Please design the cylinder liner for a 3.5 cc two-stroke with a ringless aluminium piston. Heights are in mm above the shaft axis.

The case is bored 20, with a 22.5 recess whose floor is at 43.7; its deck is at 45.5. The head presses down through a 0.3 gasket and must bear on the liner, not the deck. A 1 mm pin in the deck, 11.2 rearward of the axis, fixes the angle.

The piston's sealing band is 16.60 in diameter and stands at 41.5 at top dead centre, where it should just close on the bore cold. The crown is at 28 at the bottom; stroke 16, rod 29. The exhaust duct is at the rear, centred on 29.5. Transfer passages at both sides and the front end at 31.5. Exhaust should be open for about 150°, side transfers for about 115°.

Peak pressure is 40 bar, liner about 160 °C, piston 190 °C. The piston enters from below. 3,000 a year.

The liner must grow nearly as much as the aluminium piston. Brass C360 leaves a hot pinch of 0.013; steel would leave 0.034. Electroless nickel, 0.01 thick, gives the wearing surface.

Bore and outside are turned in one chucking, the ports milled, and the bore honed to a taper of 1 in 500. Plated, it is 16.60 at height 41.5 and opens downward, so the piston seals at the top and runs free below. The wall is 1.7, and 40 bar stresses it by 4 × 8.3 / 1.7 = 20 MPa. An 18.6 mouth leads the piston in.

The exhaust and side ports start from height 28. The exhaust is 11 × 5 and opens for 152°; the side transfers are 9 × 3 and open for 117°. These aim 25° away from the exhaust, and the 8 × 3 front port aims 40° upward, to keep fresh mixture from going straight out. Port corners have a 1.4 radius.

The 2 mm flange ends at 45.7, 0.2 above the deck, and has a notch for the pin.

The part in CadQuery (millimetres):

```python
"""Liner."""

from math import asin, cos, radians
import cadquery as cq

PLAY = 0.03
BORE, THROW, ROD_L = 16.6, 8, 29
SEAL_BAND = 4.5
LINER_D = 20
LINER_FOOT = 16
LINER_TOP = 45.7
FLANGE_D = 22.4
FLANGE_T = 2
PORT_FLOOR, PORT_R, NICKEL = 28, 1.4, 0.01
TAPER, PINCH_Z = 1 / 500, THROW + ROD_L + SEAL_BAND  # the cold bore closes on the piston's sealing band at top dead centre
MOUTH_D, MOUTH_L = 18.6, 1.6  # leads the piston in
DOWEL_X = 11.2
NOTCH_W = 1.3
PORTS = [(0, 11, 5, 0, 0), (90, 9, 3, -25, 0), (180, 8, 3, 0, 40), (270, 9, 3, 25, 0)]  # angle from the rear, width, height, sweep, rise


def half_section(profile):
    """Half section of a turned shape about z, closed along the axis."""
    points = [(0, profile[0][1]), *[(d / 2, z) for d, z in profile], (0, profile[-1][1])]
    return cq.Workplane("XZ").polyline(points).close()


LINER_OUTSIDE = LINER_D - PLAY - 2 * NICKEL  # outside and bore are drawn before plating
LINER_BORE = [(BORE + 2 * NICKEL + TAPER * (PINCH_Z - z), z) for z in (LINER_FOOT + MOUTH_L, LINER_TOP)]
LINER_PROFILE = [(LINER_D - 0.6, LINER_FOOT), (LINER_OUTSIDE, LINER_FOOT + 0.5), (LINER_OUTSIDE, LINER_TOP - FLANGE_T),
                 (FLANGE_D, LINER_TOP - FLANGE_T), (FLANGE_D, LINER_TOP)]


def port_place(angle, width, height, sweep, rise):
    """The middle of a port's mouth, with x pointing out. The transfers aim away from the exhaust and the front port aims up."""
    chord = BORE / 2 * cos(asin(width / BORE / cos(radians(sweep))))
    return (
        cq.Location((0, 0, 0), (0, 0, 1), angle)
        * cq.Location((chord, 0, PORT_FLOOR + height / 2), (0, 0, 1), sweep)
        * cq.Location((0, 0, 0), (0, 1, 0), rise)
    )


liner = half_section(LINER_PROFILE).revolve(360, (0, 0, 0), (0, 1, 0))
liner = liner.cut(half_section([(MOUTH_D, LINER_FOOT), *LINER_BORE]).revolve(360, (0, 0, 0), (0, 1, 0)))

notch = (
    cq.Workplane("XY", origin=(0, 0, LINER_TOP))
    .center(DOWEL_X + 1, 0)
    .slot2D(2 + NOTCH_W, NOTCH_W)
    .extrude(-FLANGE_T)
)
liner = liner.cut(notch)

for port in PORTS:
    width, height = port[1:3]
    cutter = cq.Workplane("XY").box(2 * BORE / 3, width, height).edges("|X").fillet(PORT_R)
    liner = liner.cut(cq.Workplane(obj=cutter.val().moved(port_place(*port))))

result = liner
```
